A mower's wheel has to take its torque from an 8 mm steel shaft with a 3 × 14 mm cross pin. The wheel itself is glass-filled polypropylene and can't stand the pin's pressure, so I want a separate part between them, moulded into the hub.

With z measured outward from the wheel's middle, the pin's axis is at z −15.5. An M8 washer and nut press inward at z 4, and the pin takes that clamp. The hub has room for a part 20 mm across and reaches inward to z −18; its web starts at z −1.8, and outside that the part may be no more than 13 mm across.

Peak torque is 7 N m in both directions. Keep the pressure on the plastic to 12 MPa. Wet grass gets at the inner end. Quantity: 80,000 a year.

A nut-like shape suits both the torque and the quantity: it is cold formed in C10C, pierced and slotted, then zinc plated against the wet.

The hexagon is 16 mm across flats and 16.2 long. With pressure rising toward the corners, 7 N m puts about 11 MPa on the plastic, inside the 12 allowed.

A slot 3.1 wide and 4 deep crosses the inner end from corner to corner. That is 18.5 mm, so the 14 mm pin lies wholly inside. Each end of the pin bears on about 3 mm of steel with 640 N, or 72 MPa.

The slot's floor is at z −14, exactly on the pin. An 11.5 mm sleeve carries on to z 4 under the washer, so the nut clamps washer, driver and pin, and the plastic can't creep and loosen it. The bore is 8.1, chamfered at the inner end to find the shaft.

The part in build123d (millimetres):

```python
"""Wheel driver. A steel hexagon, moulded into the wheel, that takes the torque from the shaft's pin; its sleeve takes the nut's clamp."""

import math
from build123d import *

CUT = Mode.SUBTRACT
SHAFT_D = 8
DRIVE_PIN_X, DRIVE_PIN = 131, (3, 14)
WHEEL_X = 146.5
WHEEL_WEB = 1.8
HUB_FACE = 4
WHEEL_DRIVER = (16, 11.5, DRIVE_PIN_X - WHEEL_X - 2.5)  # across flats, sleeve, inner face


def rect(x0, x1, y0, y1):
    return [(x0, y0), (x1, y0), (x1, y1), (x0, y1)]


def around(x, y, w, h):
    return rect(x - w / 2, x + w / 2, y - h / 2, y + h / 2)


def contour(corners, r=0, z=0, grow=0):
    """A polygon with corners of radius r at height z, grown outward all round."""
    spots = [Vector(*c) for c in corners]
    if sum(a.cross(b).Z for a, b in zip(spots, spots[1:] + spots[:1])) < 0:
        spots.reverse()
    turns = []
    for a, p, b in zip(spots[-1:] + spots, spots, spots[1:] + spots[:1]):
        into, out = (p - a).normalized(), (b - p).normalized()
        angle = math.atan2(into.cross(out).Z, into.dot(out))
        mitre = Vector(into.Y + out.Y, -into.X - out.X).normalized()
        p = p + mitre * (grow / math.cos(angle / 2)) + Vector(0, 0, z)
        radius = math.copysign(max(r + math.copysign(1, angle) * grow, 0.3), angle) if r else 0
        run = radius * math.tan(angle / 2)
        turns.append((p - into * run, p - mitre * (radius * (1 / math.cos(angle / 2) - 1)), p + out * run))
    edges = []
    for turn, following in zip(turns, turns[1:] + turns[:1]):
        edges += ([Edge.make_three_point_arc(*turn)] if r else []) + [Edge.make_line(turn[2], following[0])]
    return Wire(edges)


def turned(profile, on=Plane.XY):
    """A profile of radius and height, revolved."""
    return on * Solid.revolve(Face(Wire.make_polygon([(r, 0, z) for r, z in profile])), 360, Axis.Z)


def slab(corners, z0, z1, on=Plane.XY):
    return on * Solid.extrude(Face(contour(corners, 0, z0)), (0, 0, z1 - z0))


DRIVER_BORE = SHAFT_D + 0.1
DRIVER_SLOT = (DRIVE_PIN[0] + 0.1, DRIVE_PIN_X - WHEEL_X + DRIVE_PIN[0] / 2)  # width, floor


def driver_profile(r):
    (_, sleeve, face), bore = WHEEL_DRIVER, DRIVER_BORE / 2
    return [(bore + 0.4, face), (r, face), (r, -WHEEL_WEB), (sleeve / 2, -WHEEL_WEB), (sleeve / 2, HUB_FACE), (bore, HUB_FACE), (bore, face + 0.6)]


(flats, _, face), (width, floor) = WHEEL_DRIVER, DRIVER_SLOT
with BuildPart() as driver:
    add(turned(driver_profile(flats)))
    with BuildSketch(Plane.XY.offset(face)):
        RegularPolygon(flats / 2, 6, major_radius=False)
    extrude(amount=HUB_FACE - face, mode=Mode.INTERSECT)
    add(slab(around(0, 0, 2 * flats, width), face, floor), mode=CUT)

result = driver.part
```
